This is the rear wall of the housing on top of a spraying robot. The operator reaches strainer and lid latches through a door in it, and the lid closes on its top edge.

Sizes are from the middle of the wall's lower edge, seen from behind.
- Two side walls, 205 mm high, stand 1,496 mm apart inside; their top edges turn inward by 30 mm.
- The lid's foam seal is 20 mm wide and lies 3 mm in from the outer face. Two latch cams hook under this wall's top edge from inside.
- The door leaf, 936 x 164 mm, is centred 83 mm up and hinged 475 mm to the left. Its 9 mm wide seal runs just inside the leaf's rim and needs a flat face.
- A charging socket with an M30 thread sits 676 mm to the right, 30 mm up.
- The housing is lifted on and off by hand.
- One per robot, 20 a year, outdoors and in spray.

People lift this housing, so I keep it light: 2 mm 5052 sheet, laser-cut, bent, then welded between the side walls and powder-coated with them.

The top edge turns inward into a 30 mm rim. The seal needs 23 mm of that, and the latch cams pull against its underside. The rim's ends are cut at 45 degrees to meet the side walls' rims in a mitre. A second 30 mm flange along the bottom stiffens the long edge under the door, where only 18 mm of wall is left.

The door opening is 908 x 130 mm with 6 mm corners. The leaf overlaps it by 14 mm at the ends and 17 mm above and below, which leaves a flat land for the seal. The socket gets a 30.6 mm hole, well clear of the opening.

CAD program (build123d, mm):

```python
"""Rear band: the housing's rear wall, its inside toward +z. Seen from behind, +x points left, so the socket on the right has a negative x."""

import math
from build123d import *

CUT = Mode.SUBTRACT
HULL_TOP = 820
ALU_T = 2
BAND_W = 1500
BAND_TOP = 1025
BAND_RIM = 30
BAND_FOOT = 30
REAR_DOOR_Z = 903
REAR_OPENING = (908, 130)
SOCKET_Y, SOCKET_Z, SOCKET_THREAD = 676, 850, 30


def disc(diameter, low, high, spots=((0, 0),), on=Plane.XY, mode=Mode.ADD):
    """Round bosses or holes square to a plane."""
    with Locations(*[on.location * Pos(x, y, (low + high) / 2) for x, y in spots]):
        Cylinder(diameter / 2, abs(high - low), mode=mode)


def block(length, width, low, high, spots=((0, 0),), radius=0, on=Plane.XY, mode=Mode.ADD):
    """Rectangular pads or windows square to a plane."""
    with BuildSketch(on.offset(low)) as outline:
        with Locations(*spots):
            RectangleRounded(length, width, radius) if radius else Rectangle(length, width)
    extrude(outline.sketch, amount=high - low, dir=on.z_dir, mode=mode)


def prism(corners, low, high, on=Plane.XY, mode=Mode.ADD):
    with BuildSketch(on.offset(low)) as outline:
        Polygon(*corners, align=None)
    extrude(outline.sketch, amount=high - low, dir=on.z_dir, mode=mode)


def fold(base, start, end, angle, t, radius=None):
    """Bends the sheet on a plane up (or down, for a negative angle) along an edge that has the metal on its left.
    Gives the flange's plane: x along the bend from its middle, y away from it."""
    a, b, radius = base.from_local_coords(start), base.from_local_coords(end), radius or t
    along, up = (b - a).normalized(), base.z_dir
    axis = Axis(a + up * (t + radius if angle > 0 else -radius), -along if angle > 0 else along)
    revolve(Face(Wire.make_polygon([a, b, b + up * t, a + up * t])), axis=axis, revolution_arc=abs(angle))
    turn = Axis((0, 0, 0), axis.direction)
    middle = axis.position + ((a + b) / 2 - axis.position).rotate(turn, abs(angle))
    return Plane(middle, x_dir=-along, z_dir=up.rotate(turn, abs(angle)))


def flange(base, start, end, length, t, angle=90, radius=None, taper=0):
    """A bend and the flat beyond it, which narrows by taper at each end."""
    face, half = fold(base, start, end, angle, t, radius), math.dist(start, end) / 2
    prism([(-half, 0), (half, 0), (half - taper, length), (taper - half, length)], 0, t, face)
    return face


BAND_H = BAND_TOP - HULL_TOP


def band_wall(length, low):
    """A wall of the band with its mitred rim: outside on z = 0, lower edge on y = 0."""
    top, half = BAND_H - 2 * ALU_T, length / 2
    prism([(-half, low), (half, low), (half, top), (-half, top)], 0, ALU_T)
    half -= 2 * ALU_T + 0.5 if low == 0 else ALU_T + 0.5
    flange(Plane.XY, (half, top), (-half, top), BAND_RIM - 2 * ALU_T, ALU_T, taper=BAND_RIM - 2 * ALU_T)


def band_end():
    half = BAND_W / 2 - ALU_T
    band_wall(2 * half, 2 * ALU_T)
    flange(Plane.XY, (-half, 2 * ALU_T), (half, 2 * ALU_T), BAND_FOOT - 2 * ALU_T, ALU_T)


with BuildPart() as wall:
    band_end()
    block(*REAR_OPENING, 0, ALU_T, [(0, REAR_DOOR_Z - HULL_TOP)], radius=6, mode=CUT)
    disc(SOCKET_THREAD + 0.6, 0, ALU_T, [(-SOCKET_Y, SOCKET_Z - HULL_TOP)], mode=CUT)

result = wall.part
```
